Between a sack gripper's top plate and the ejector below it there is an open gap 87 mm high, and on one side we want part of it screened against knocks from sacks and hands. Take as datum the plate's edge, midway between two M6 threads in its underside; they are 48 mm apart and 25 mm in from the edge. A post 22 mm across stands 26 mm to one side and 48 mm in, and a 16 mm screw head 52 mm to the other side and 40.5 mm in. The ejector's top runs under the edge. It is an indoor, dusty place at the end of a fast arm, so weight matters. Make 300 a year.

One strip with one bend is enough: a foot under the plate and a leg hanging down flush with its edge.

The leg is 85 mm long, measured from the plate, and so ends 2 mm above the ejector without touching it. The foot is 35 mm deep, which stops it 2 mm short of the post. A width of 84 mm leaves the same 2 mm beside the screw head. Two 6.6 mm holes in the foot take M6 screws from below.

I make it of 4 mm aluminium 5052. It bends without cracking over an inner radius of 6 mm, one and a half times its thickness, and weighs a third of the same piece in steel.

The blank is laser-cut with 5 mm radii on its free corners, tumbled so that no edge cuts a hand or a sack, bent on the brake and anodised. A deeper box would screen more, but would hide the screws behind it.

The model, in CadQuery:

```python
"""Gripper guard, drawn upside down: z = 0 is the plate's underside and z points down from it.

The origin lies on the plate's edge, midway between the two threads; y points in from the edge.
"""

import cadquery as cq

CLEARANCE = {3: 3.4, 4: 4.5, 5: 5.5, 6: 6.6, 8: 9, 10: 11, 12: 13.5, 16: 17.5, 20: 22}  # ISO 273

BRACKET_CORNER = 5

# Sheet with one bend along x: the foot lies on z = 0 toward +y, the leg stands on y = 0.
width = 84
foot = 35
leg = 85
t = 4
foot_holes = [(-24, 25), (24, 25)]  # x, y; for screws of size m
m = 6
bend_radius = 1.5 * t

angle = (
    cq.Workplane("YZ")
    .moveTo(foot, 0)
    .lineTo(foot, t)
    .lineTo(t + bend_radius, t)
    .tangentArcPoint((t, t + bend_radius), relative=False)
    .lineTo(t, leg)
    .lineTo(0, leg)
    .lineTo(0, bend_radius + t)
    .tangentArcPoint((bend_radius + t, 0), relative=False)
    .close()
    .extrude(width / 2, both=True)
    .edges("(|Z and >Y) or (|Y and >Z)")
    .fillet(BRACKET_CORNER)
)

holes = cq.Workplane("XY").pushPoints(foot_holes).circle(CLEARANCE[m] / 2).extrude(t)

result = angle.cut(holes)
```
